Two compression springs power a circuit breaker's drive. Each needs a lower seat that also keeps it straight, and one part must suit both. Heights are measured up from the 16 mm anchor pin on which the seat swings by about 5°.

- Anchor plates: 17 mm apart, their tops rounded at 18 mm from the pin's axis. The frame lies 36 mm below the pin.
- Springs: 64 mm outside, 44 and 47 mm inside, with their lower ends at 30 mm. The heavier one pushes with 4780 N.
- From above, a 19.8 mm rod comes down inside each spring. Its end moves between 135 and 65 mm in one, and between 117 and 60 mm in the other.
- The upper seat comes down to 205 mm at the lowest.

A stroke takes a few hundredths of a second, and the rod must not be slowed by trapped air. Make 800 a year.

Everything but the foot is round, so I turn it from C45 bar. A 59 mm collar carries the spring's end at 30 mm. Above it a 42 mm barrel runs up to 200 mm, 5 mm short of the upper seat. It leaves 1 mm all round in the tighter spring, which stops that spring from bowing.

A 20 mm bore from the top takes the rod. At the longest spring length the rod is still 65 mm deep, over three diameters, so the two parts stay in line. The bore ends at 50 mm, which leaves 20 mm of solid metal above the collar's face to back it up. At its lowest the rod stops 10 mm above that floor. A 5 mm cross hole just over the floor lets the air out and is never covered.

The foot is milled to a 16 mm tang, with 0.5 mm of play at each anchor plate, and reamed for the pin. The pressure there is 4780 / (16 × 16) = 19 MPa. Zinc plating protects it.

The model, in OpenSCAD:

```openscad
// Spring guide.

$fn = 96;

THROUGH = 100;  // the length of a through cut
ANCHOR_D = 16;
TANG_W = 16;
FOOT_SEAT = 30;
SEAT_D = 59;
SEAT_T = 8;
SPIGOT_D = 42;
STRUT_ROD_D = 20;
STRUT_VENT = 5;
FOOT_EYE_D = 34;
FOOT_EYE_END = 16;
STRUT_GUIDE_LONG = 170;
STRUT_FLOOR = 20;
FOOT_EDGE = 1;    // chamfer at the end of the foot
SPIGOT_EDGE = 3;  // chamfer at the end of the spigot
eps = 0.01;

// The turned foot, flattened to a tang that reaches into the seat.
module tang() {
    top = FOOT_SEAT - SEAT_T / 2;
    r = FOOT_EYE_D / 2;
    intersection() {
        rotate_extrude()
            polygon([
                [0, -FOOT_EYE_END],
                [r - FOOT_EDGE, -FOOT_EYE_END],
                [r, -FOOT_EYE_END + FOOT_EDGE],
                [r, top],
                [0, top]
            ]);
        cube([TANG_W, THROUGH, THROUGH], center = true);
    }
}

// The spring's seat and the spigot that guides it.
module seat_and_spigot() {
    end = FOOT_SEAT + STRUT_GUIDE_LONG;
    r = SPIGOT_D / 2;
    rotate_extrude()
        polygon([
            [0, FOOT_SEAT - SEAT_T],
            [SEAT_D / 2, FOOT_SEAT - SEAT_T],
            [SEAT_D / 2, FOOT_SEAT],
            [r, FOOT_SEAT],
            [r, end - SPIGOT_EDGE],
            [r - SPIGOT_EDGE, end],
            [0, end]
        ]);
}

module drill_x(d, z) {
    translate([0, 0, z])
        rotate([0, 90, 0])
            cylinder(d = d, h = THROUGH, center = true);
}

difference() {
    union() {
        tang();
        seat_and_spigot();
    }
    translate([0, 0, FOOT_SEAT + STRUT_FLOOR])
        cylinder(d = STRUT_ROD_D, h = STRUT_GUIDE_LONG - STRUT_FLOOR + eps);
    drill_x(ANCHOR_D, 0);
    drill_x(STRUT_VENT, FOOT_SEAT + STRUT_FLOOR + STRUT_VENT);
}
```
